Rain and mud must stay out of a robot's hull, whose flat steel rim is closed by a 3 mm aluminium cover. This piece seals between the two, and is pressed again each time the hull is serviced.

The rim's opening is 200 × 498 mm with 10 mm corner radii. Around it the steel is 45 mm wide at the long sides, 14 mm at the front and 13 mm at the tail; a weld runs along its long outer edges. Eight screws pass through at 115 mm to each side of the centre line, 12, 86, 286 and 486 mm from the opening's tail edge toward the front. Each carries a steel washer, 22 mm across and 2 mm thick, on which the cover stops. Ten a year are required.

The washers set the gap at 2 mm, so the squeeze depends on the foam's thickness and not on the fitter's hand. I cut it from 3 mm closed-cell foam, which is then pressed by a third: enough to follow a sheet cover between its screws.

It is one laser-cut frame, with no joints to leak, and self-adhesive, so it stays on the rim when the cover comes off.

Its opening matches the rim's. At the long sides it is 38 mm wide and ends 7 mm short of the rim's edge, which keeps it off the weld. At the front and tail it uses the rim's full width.

The screw holes are 22.4 mm, so the washers drop in without pinching the foam. Outside each hole 11.8 mm of foam remain to hold back the rain; toward the opening there are 3.8 mm.

CAD program (CadQuery, mm):

```python
"""Hull gasket. The cover stops on a washer in each of its holes.
y runs toward the tail, and the opening's tail edge is at y = 296; z = 0 lies on the rim."""

import cadquery as cq

HULL_X = 150
SIDE_T = 5
BELLY_T = 3
BROW_Y = -218
TAIL_Y = 312
HATCH_X, HATCH_FROM, HATCH_TO = 100, -202, 296
FOAM_T = 3
STOP_WASHER = 22
RAIL_X = 115
RAIL_SCREWS = (-190, 10, 210)
TAIL_SCREW_Y = 284
COVER_SCREWS = [(side * RAIL_X, y) for y in (*RAIL_SCREWS, TAIL_SCREW_Y) for side in (-1, 1)]
inset = 7
hole = STOP_WASHER + 0.4
thick = FOAM_T

front, rear = BROW_Y + 2, TAIL_Y - BELLY_T
opening = (
    cq.Workplane("XY")
    .moveTo(0, (HATCH_FROM + HATCH_TO) / 2)
    .rect(2 * HATCH_X, HATCH_TO - HATCH_FROM)
    .extrude(thick)
    .edges("|Z")
    .fillet(10)
)
band = (
    cq.Workplane("XY")
    .moveTo(0, (front + rear) / 2)
    .rect(2 * (HULL_X - SIDE_T - inset), rear - front)
    .pushPoints(COVER_SCREWS)
    .circle(hole / 2)
    .extrude(thick)
    .cut(opening)
)

result = band
```
